- Top of the rotor of a drone's outrunner motor; it links magnets, shaft and propeller, and it must move some 4 L/s of cooling air up through the winding. Heights are from the rotor arm's axis.
- Magnet carrier: steel ring, 103.5 mm outside, 99.6 mm bore, top edge at z = 44.
- Shaft: 12 mm, on the centre, with a 16 mm head that bears down at z = 56. A shim on the upper bearing ends at z = 48.5.
- Propeller hub: 40 mm locating bore, seat at z = 56, its rim down to z = 53, four M3 screws on a 31 mm circle.
- The fixed winding reaches up to z = 37.
- Up to 3,900 rpm, 9 N m, 211 N of lift.
- Wet, dusty air. 800 needed yearly.

Making the bell itself the fan saves a separate impeller. It is turned from 6061-T6, then twelve radial slots, 15 mm wide, are milled into its underside. The ribs left between them are the vanes, 8.5 mm high under a 3.5 mm disc. Air enters through the 68 mm eye and leaves at the rim.

A 99.56 mm spigot, 4 mm deep, centres the steel ring, which is bonded on. A 39.96 mm boss centres the hub, and the disc ends at z = 52, so the hub seats on the boss and not on its rim.

Torque goes from the ring through the bell into the hub's four screws: 9 / (4 x 0.0155) = 145 N each. The shaft carries no drive torque. Lift pushes the bell up against the shaft's head, so the pressed 11.97 mm bore mainly has to keep it true. The M3 threads run through the full 7.5 mm. The underside at z = 40 clears the winding by 3 mm.

The part in build123d (millimetres):

```python
"""Bell."""

import math
from build123d import *

POD_D = 103.5
STATOR_D = 96
MAGNET_T = 1.4
AIR_GAP = 0.4
RING_BORE = STATOR_D + 2 * (AIR_GAP + MAGNET_T)
BELL_Z = 44
BELL_FLOOR = 48.5
BELL_TOP = 52
BOSS_D = 40
BOSS_TOP = 56
BELL_BORE, FAN_EYE, FAN_Z, FAN_VANES, FAN_SLOT = 11.97, 68, BELL_Z - 4, 12, 15
BELL = [(BELL_BORE / 2, BELL_FLOOR), (FAN_EYE / 2, BELL_FLOOR), (FAN_EYE / 2, FAN_Z, 0.4), (RING_BORE / 2 - 0.02, FAN_Z, 0.4), (RING_BORE / 2 - 0.02, BELL_Z), (POD_D / 2, BELL_Z, 0.5),
        (POD_D / 2, BELL_TOP, 2), (BOSS_D / 2 - 0.02, BELL_TOP), (BOSS_D / 2 - 0.02, BOSS_TOP, 0.5), (BELL_BORE / 2, BOSS_TOP)]
HUB_PCD = 31
DOWN = (Align.CENTER, Align.CENTER, Align.MAX)


def circle_of(diameter, count=4, start=45):
    return [(diameter / 2 * math.cos(a), diameter / 2 * math.sin(a)) for a in (math.radians(start + 360 * k / count) for k in range(count))]


def corners(outline):
    """A turned outline with its chamfers drawn out."""
    points = []
    for before, p, after in zip(outline[-1:] + outline, outline, outline[1:] + outline[:1]):
        here = Vector(p[:2])
        points += [tuple(here + (Vector(q[:2]) - here).normalized() * p[2])[:2] for q in (before, after)] if len(p) > 2 else [p]
    return points


def half_section(outline, along_x=False):
    with BuildSketch(Plane.XY if along_x else Plane.XZ) as sketch:
        Polygon(*[p[::-1] if along_x else p for p in corners(outline)], align=None)
    return sketch.sketch


with BuildPart() as bell:
    revolve(half_section(BELL), Axis.Z)
    with BuildSketch(Plane.XY.offset(FAN_Z)):
        with PolarLocations(POD_D / 2, FAN_VANES):
            Rectangle(POD_D - FAN_EYE + 4, FAN_SLOT)
    extrude(amount=BELL_FLOOR - FAN_Z, mode=Mode.SUBTRACT)
    with Locations(*[(x, y, BOSS_TOP) for x, y in circle_of(HUB_PCD)]):
        Cylinder(1.5, BOSS_TOP - BELL_FLOOR, align=DOWN, mode=Mode.SUBTRACT)

result = bell.part
```
